- Four identical links carry a cylinder's push to the bucket of a model excavator: one pair to the stick, the other to the bucket.
- Each joins two M4 pivots 31.5 mm apart.
- The inner pair runs in a gap of 3.5 mm on each side.
- The outer pair passes the bucket's pivot screw, whose head and nut, about 8 mm across, stand in the links' plane. With the bucket fully curled, that screw's centre is 13.3 mm along from the stick's pivot and 7.0 mm to one side of the line between the link's pivots.
- Load: 20 N in each link, push or pull.
- Sand gets into the joints.
- 2,000 a year.

A straight link would hit the bucket's screw. With an eye of 5 mm radius round each pivot, its edge would pass 2 mm from the screw's centre, and the head has a radius of 4 mm. So the link is an arc that bows 6.8 mm away from the screw, which leaves more than 4 mm between them.

The bow costs some bending. At the middle, 20 N x 6.8 mm = 136 N mm acts on a section 10 mm wide and 3 mm thick. That gives 2.7 MPa, plus 0.7 MPa of direct load, which MDF carries well.

The 3 mm sheet runs in the 3.5 mm gap with 0.25 mm on each face. The holes are 4.2 mm and plain, so a little sand doesn't jam them. One laser-cut shape serves all four places and can be turned over for either side.

The model, in build123d:

```python
"""Link."""

from build123d import *

T = 3                       # MDF sheet, to be set to each batch's thickness
M4_HOLE = 4.2
EYE_R = 5                   # round an M4 pivot
LINK_L, LINK_BOW = 31.5, 6.8


def holes(points, d):
    with Locations(*points):
        Circle(d / 2, mode=Mode.SUBTRACT)


with BuildPart() as part:
    with BuildSketch():
        with BuildLine(mode=Mode.PRIVATE) as bow:
            ThreePointArc((0, 0), (LINK_L / 2, LINK_BOW), (LINK_L, 0))
        SlotArc(bow.line.edge(), 2 * EYE_R)
        holes([(0, 0), (LINK_L, 0)], M4_HOLE)
    extrude(amount=T, dir=(0, 0, 1))

result = part.part
```
